A tilt sensor in a round can has to sit firmly on the front of a field robot, so that its reading follows the body. Two equal holders grip it, one near each end.

1. The can is 18 mm in diameter, 68 mm long and 45 g. It lies against a flat vertical aluminium face, with its axis 9 mm from that face.
2. The face is 8 mm thick. For each holder it has two M3 threads, 13 mm above and 13 mm below the can's axis.
3. The holders' middles are 29 mm either side of the can's middle, and must not reach past its ends.
4. The can must neither turn nor slide under the jolts of driving over rocks, about 1 g.
5. It must be possible to loosen it and set its angle.
6. Outdoors, with dust and rain.

Quantity: two a year.

A saddle-shaped block presses the can against the flat face, so the face itself sets the sensor's direction. For two pieces I laser-cut the profile from 10 mm 6061-T6 plate and drill only the two long screw holes. At 10 mm thick and 29 mm off centre, each holder ends flush with the can.

The opening is 18.4 mm wide with a round end. It is placed so that the feet stay 0.3 mm off the face when the can is touched. Without that gap the screws would pull the feet down and leave the can loose.

A laser cut in 10 mm plate can come out 0.2 mm narrow, and an opening of just 18 mm might then not go over the can. At 18.4 mm it still has 0.2 mm of play. The crown is 17.7 mm from the feet, as it would be without the play, and that keeps the gap.

The bridge over the can is 5.3 mm thick. The block is 35 mm across, which leaves 2.1 mm between each 3.4 mm hole and the opening. It is 23 mm high, so an M3 x 30 screw passes it and the gap and still has 6.7 mm in the 8 mm face. Slackening the screws frees the can for setting.

CAD program (FreeCAD, mm):

```python
"""Inclinometer clamp. The origin is between its feet, 0.3 off the face; x points up, y away from the face, and z along the can."""

import math

import FreeCAD as App
import Part
from FreeCAD import Vector

CLEARANCE = {2: 2.4, 2.5: 2.9, 3: 3.4, 4: 4.5, 5: 5.5, 6: 6.6, 8: 9}  # ISO 273 medium
REAR = Vector(0, 1, 0)
SIDES = (-1, 1)  # below the can, then above it
CAN_D = 18
HOLDER_T = 10
HOLDER_H = 23
HOLDER_GAP = 0.3
HOLDER_PLAY = 0.4  # added to the opening's width only: a laser cut can come out 0.2 narrow
HOLDER_SCREW = 13

half_width = (2 * HOLDER_SCREW + 9) / 2
corner_r = 1.5
slot_r = (CAN_D + HOLDER_PLAY) / 2
slot_y = CAN_D - HOLDER_GAP - slot_r  # centre of the opening's round end


def at(x, y):
    """A point of the side profile."""
    return Vector(x, y, -HOLDER_T / 2)


corner_x = half_width - corner_r
corner_y = HOLDER_H - corner_r
corner_mid = corner_r * math.sqrt(0.5)

side = Part.Wire([edge.toShape() for edge in (
    Part.LineSegment(at(slot_r, 0), at(half_width, 0)),
    Part.LineSegment(at(half_width, 0), at(half_width, corner_y)),
    Part.Arc(at(half_width, corner_y), at(corner_x + corner_mid, corner_y + corner_mid), at(corner_x, HOLDER_H)),
    Part.LineSegment(at(corner_x, HOLDER_H), at(-corner_x, HOLDER_H)),
    Part.Arc(at(-corner_x, HOLDER_H), at(-corner_x - corner_mid, corner_y + corner_mid), at(-half_width, corner_y)),
    Part.LineSegment(at(-half_width, corner_y), at(-half_width, 0)),
    Part.LineSegment(at(-half_width, 0), at(-slot_r, 0)),
    Part.LineSegment(at(-slot_r, 0), at(-slot_r, slot_y)),
    Part.Arc(at(-slot_r, slot_y), at(0, slot_y + slot_r), at(slot_r, slot_y)),
    Part.LineSegment(at(slot_r, slot_y), at(slot_r, 0)),
)])
part = Part.Face(side).extrude(Vector(0, 0, HOLDER_T))

for s in SIDES:
    # the drill runs 1 past both faces
    part = part.cut(Part.makeCylinder(CLEARANCE[3] / 2, HOLDER_H + 2, Vector(s * HOLDER_SCREW, -1, 0), REAR))

result = part
Part.show(result)
```
